A worn forearm clamp has two crossed levers. This part locks their angle, and a push button frees it. Datum: the hub axis, with z = 0 at this part's tooth tips, teeth facing +z.

- Meshes 0.58 mm deep with two opposite toothed segments, radii 19.6 to 23.9 mm. Pitch 4°, upright holding flanks, 30° ramps, roots falling 2° outwards. Seen from +z, the flanks keep the outer lever from turning anticlockwise.
- The outer lever's face stands at z = -0.58 between radii 5.3 and 19.6 mm. Its central recess is 10.6 mm across and reaches z = 2.8.
- The inner lever turns it by a slot 8.3 mm wide and 47.6 mm long, with its floor at z = -4.5. The middle of the slot opens into a bore of 29.9 mm, where two posts of the outer lever leave a way 8.6 mm wide at every angle of the levers' 20° swing, and 12 mm across at the centre. It slides back 1.1 mm to release.
- An M6 bolt, the button, enters from +z. A 9 N coil spring, 8 mm outside, presses on the back round the bolt's tip.
- Holds 8 N m.
- Sweat reaches it.
- 20 a year.

At a mean radius of 21.75 mm, 8 N m puts 184 N on each end. If a single tooth carries it, 0.58 × 3.5 mm gives 91 MPa. I mill the bar from stainless 420 and harden it, which suits both the load and the sweat.

The bar is 8 mm wide and 47 mm long, so it slides in the slot. At 3.4 mm thick it has exactly the 1.1 mm of travel before it meets the slot's floor. Six radial grooves are cut at each end.

The lever's face stands 0.58 mm proud of the tooth tips, so a flat bar would land on it before the teeth engaged. I relieve the middle by 0.9 mm, which leaves 0.3 mm of air and 2.5 mm of steel. A boss of 10 by 2.5 mm fits the recess and lengthens the M6 thread to 5.9 mm. The corners where it meets the bar's sides have 4 mm fillets.

The part in FreeCAD (millimetres):

```python
"""Ratchet bar. Lies in the inner lever and bites both racks. The hub bolt is locked in its boss: its head is the release button, and its tip guides the spring"""

import math
import FreeCAD as App
import Part
from FreeCAD import Vector

RATCHET_R, RATCHET_W, RATCHET_THICK, RATCHET_RELIEF, RATCHET_BOSS = (20, 23.5), 8, 3.4, 0.9, (10, 2.5)
RATCHET_PITCH = 4
RATCHET_FILLET = 0.5
TOOTH_RAMP = 30
TOOTH_ROOT = 2
RACK_R = (19.6, 23.9)
BAR_FLANKS = range(-3 * RATCHET_PITCH, 3 * RATCHET_PITCH, RATCHET_PITCH)  # degrees from the upright


def polar(radius, angle):
    """A point at an angle from the upright."""
    return Vector(radius * math.sin(math.radians(angle)), radius * math.cos(math.radians(angle)), 0)


def round_z(d, x, y, z):
    return Part.makeCylinder(d / 2, abs(z[1] - z[0]), Vector(x, y, min(z)))


def tooth_root(angle, radius):
    """A point on the root of a ratchet's groove; the tips of the teeth are at z = 0."""
    return polar(radius, angle) - Vector(0, 0, radius * math.tan(math.radians(TOOTH_ROOT)))


def ratchet_grooves(angles):
    """Radial grooves, each with an upright flank and a ramp."""
    start, end = (tooth_root(0, radius) for radius in (RACK_R[0] - 1, RACK_R[1] + 1))
    ramp = start + Vector(1 / math.tan(math.radians(TOOTH_RAMP)), 0, 1)
    section = Part.Face(Part.makePolygon([start, ramp, start + Vector(0, 0, 1), start]))
    groove = section.extrude(end - start)
    return [groove.rotated(Vector(0, 0, 0), Vector(0, 0, 1), -angle) for angle in angles]


def ratchet_bar_outline():
    side, boss, fillet = RATCHET_W / 2, RATCHET_BOSS[0] / 2, 4
    end = math.sqrt(RATCHET_R[1] ** 2 - side ** 2)

    # The fillet touches the side of the bar and the boss
    center = Vector(side + fillet, math.sqrt((boss + fillet) ** 2 - (side + fillet) ** 2), 0)
    to_center = center / center.Length
    on_side = Vector(side, center.y, 0)
    on_boss = to_center * boss
    middle = center - (Vector(1, 0, 0) + to_center).normalize() * fillet

    def below(p):
        return Vector(p.x, -p.y, 0)

    half = [
        Part.Arc(Vector(-side, end, 0), Vector(0, RATCHET_R[1], 0), Vector(side, end, 0)).toShape(),
        Part.LineSegment(Vector(side, end, 0), on_side).toShape(),
        Part.Arc(on_side, middle, on_boss).toShape(),
        Part.Arc(on_boss, Vector(boss, 0, 0), below(on_boss)).toShape(),
        Part.Arc(below(on_boss), below(middle), below(on_side)).toShape(),
        Part.LineSegment(below(on_side), Vector(side, -end, 0)).toShape(),
    ]
    other_half = [e.rotated(Vector(0, 0, 0), Vector(0, 0, 1), 180) for e in half]
    return Part.Face(Part.Wire(half + other_half))


def ratchet_relief():
    """The ring between the boss and the teeth, with a rounded floor."""
    z = (-RATCHET_RELIEF, 2 * RATCHET_THICK - RATCHET_RELIEF)
    ring = round_z(2 * RATCHET_R[0], 0, 0, z).cut(round_z(RATCHET_BOSS[0], 0, 0, z))
    floor = [e for e in ring.Edges if abs(e.CenterOfMass.z + RATCHET_RELIEF) < 1e-6]
    return ring.makeFillet(RATCHET_FILLET, floor)


part = ratchet_bar_outline().extrude(Vector(0, 0, -RATCHET_THICK))
part = part.fuse(round_z(RATCHET_BOSS[0], 0, 0, (0, RATCHET_BOSS[1])))
part = part.cut(ratchet_relief())
part = part.cut(round_z(6, 0, 0, (-RATCHET_THICK, RATCHET_BOSS[1])))  # M6
for groove in ratchet_grooves([side + angle for side in (0, 180) for angle in BAR_FLANKS]):
    part = part.cut(groove)

result = part.removeSplitter()
Part.show(result)
```
